This part is the body of a 2 kW servo motor. It holds the wound stator, joins two end shields and carries heat away. Sizes are from its rear end, z = 0; the front end is at z = 116.

- Stator stack: steel, 120.18 mm outside, from z = 28 to 88. It must not turn at 22 N m or come loose at 130 °C.
- Shields: spigots of 120.96 mm, 6 mm long, with an O-ring, enter both ends.
- Four M5 screws run lengthwise at (35, -58) mm from the axis and its quarter turns.
- M8 socket heads, 13 mm across, lie beside the front end, from z = 108 to 116, on a 145 mm circle at 45° and must be reachable from behind.
- On the -y side, 65 mm from the axis: a connector base with M4 screws at x = ±11.5, z = 23; a 12 mm lead passage at z = 16; an M4 earth screw at z = 29; a 4 mm locating pin at z = 83; a 40 mm label at z = 82.
- Coolant splash. 6,000 a year.

Everything lengthwise has a constant section, so I extrude it in 6063-T6, saw it and bore it. Four pads 84 mm wide carry the screw ports and the flat connector side. Between them the outline drops to a 129 mm tube, which clears the M8 heads by 1.5 mm. Four spare ports keep the walls even, and two grooves run down each pad.

The bore is extruded at 118 mm and machined to 120 for the stack, which leaves a 1 mm shoulder at z = 28. The 0.18 mm of interference strains the wall to 0.18 / 120 x 70,000 = 105 MPa, below the alloy's 170 MPa yield. At 130 °C, 0.03 mm is left; with the 4.5 mm wall and a friction of 0.1 it holds about 170 N m.

Both mouths are bored to 121 mm, 6.5 mm deep, with chamfers that lead the O-rings in. The side holes go right through the wall.

The part in build123d (millimetres):

```python
"""Housing."""

import math
from build123d import *

FRAME = 130
FACE_Z = 195  # mounting face, above the end of the encoder cover
FLANGE_T = 14
HOUSING_L = 116
HOUSING_Z = FACE_Z - FLANGE_T - HOUSING_L
TUBE_D = 129  # the round wall between the housing's pads
PAD_W = 84
GROOVE_AT, GROOVE_W = 26.5, 5
EDGE_R = 0.8
TIE_AT = (35, -58)  # case screw, repeated on each face
TIE_HOLE = 5.5
SPIGOT_D = 121
SPIGOT_H = 6
SHEET_T, SHEETS = 0.5, 120
STACK = SHEET_T * SHEETS
STACK_Z = HOUSING_Z + (HOUSING_L - STACK) / 2
STATOR_D = 120
EXTRUDED_BORE = 118
PIN_HOLE = 3.97
PIN_Z = STACK_Z + STACK - 5  # under the rating plate; it is fitted first, and guides the stack down by its notch
POWER_PLUG_Z = 88
PEDESTAL_SCREWS = 23
LEAD_HOLE, LEAD_HOLE_Z, EARTH_Z = 12, 81, 94


def lean(height, angle):
    return height * math.tan(math.radians(angle))


def quarters(x, y):
    return [(x, y), (-y, x), (-x, -y), (y, -x)]


def outline(corners, plane=Plane.XY):
    """A polygon; a corner with a third number is rounded by it."""
    with BuildSketch() as flat:
        with BuildLine():
            Polyline(*[c[:2] for c in corners], close=True)
        make_face()
        for c in corners:
            if len(c) > 2:
                fillet(flat.vertices().sort_by_distance((*c[:2], 0))[0], c[2])
    return plane * flat.sketch


def section(corners):
    """The half section, as (radius, height), of something round."""
    return outline(corners, Plane.XZ)


TIE_POINTS = quarters(*TIE_AT)


def bored_out(line):
    return section([(0, line[0][1]), *line, (0, line[-1][1])])


def frame_outline(grooves):
    """A tube with four flat pads; the gaps between them clear the mounting bolts."""
    with BuildSketch() as flat:
        Rectangle(FRAME, PAD_W)
        Rectangle(PAD_W, FRAME)
        if grooves:
            with PolarLocations(0, 2, angular_range=180):
                with GridLocations(2 * GROOVE_AT, 0, 2, 1):
                    Rectangle(GROOVE_W, 2 * FRAME, mode=Mode.SUBTRACT)
        Circle(TUBE_D / 2)
        fillet(flat.vertices(), EDGE_R)
    return flat.sketch


PORT_POINTS = TIE_POINTS + [(-x, y) for x, y in TIE_POINTS]  # the four spare ports keep the walls even
SEAT_DEPTH = SPIGOT_H + 0.5
STATOR_SEAT = STACK_Z - HOUSING_Z
HOUSING_FRONT_LINE = [
    (SPIGOT_D / 2 + lean(1.2, 25), HOUSING_L), (SPIGOT_D / 2, HOUSING_L - 1.2), (SPIGOT_D / 2, HOUSING_L - SEAT_DEPTH),
    (STATOR_D / 2, HOUSING_L - SEAT_DEPTH - 1.5), (STATOR_D / 2, STATOR_SEAT)]
HOUSING_REAR_LINE = [(SPIGOT_D / 2 + lean(1.2, 25), 0), (SPIGOT_D / 2, 1.2), (SPIGOT_D / 2, SEAT_DEPTH), (EXTRUDED_BORE / 2, SEAT_DEPTH + 1.5)]
HOUSING_THREADS = [(-PEDESTAL_SCREWS / 2, POWER_PLUG_Z - HOUSING_Z), (PEDESTAL_SCREWS / 2, POWER_PLUG_Z - HOUSING_Z), (0, EARTH_Z - HOUSING_Z)]
SIDE_HOLE_DEPTH = 9

with BuildPart() as housing:
    with BuildSketch():
        add(frame_outline(grooves=True))
        Circle(EXTRUDED_BORE / 2, mode=Mode.SUBTRACT)
        with Locations(*PORT_POINTS):
            Circle(TIE_HOLE / 2, mode=Mode.SUBTRACT)
    extrude(amount=HOUSING_L)
    revolve(bored_out(HOUSING_FRONT_LINE), axis=Axis.Z, mode=Mode.SUBTRACT)
    revolve(bored_out(HOUSING_REAR_LINE), axis=Axis.Z, mode=Mode.SUBTRACT)
    with BuildSketch(Plane.XZ.offset(FRAME / 2)):
        with Locations((0, LEAD_HOLE_Z - HOUSING_Z)):
            Circle(LEAD_HOLE / 2)
        with Locations(*HOUSING_THREADS):
            Circle(4 / 2)
        with Locations((0, PIN_Z - HOUSING_Z)):
            Circle(PIN_HOLE / 2)
    extrude(amount=-SIDE_HOLE_DEPTH, mode=Mode.SUBTRACT)

result = housing.part
```
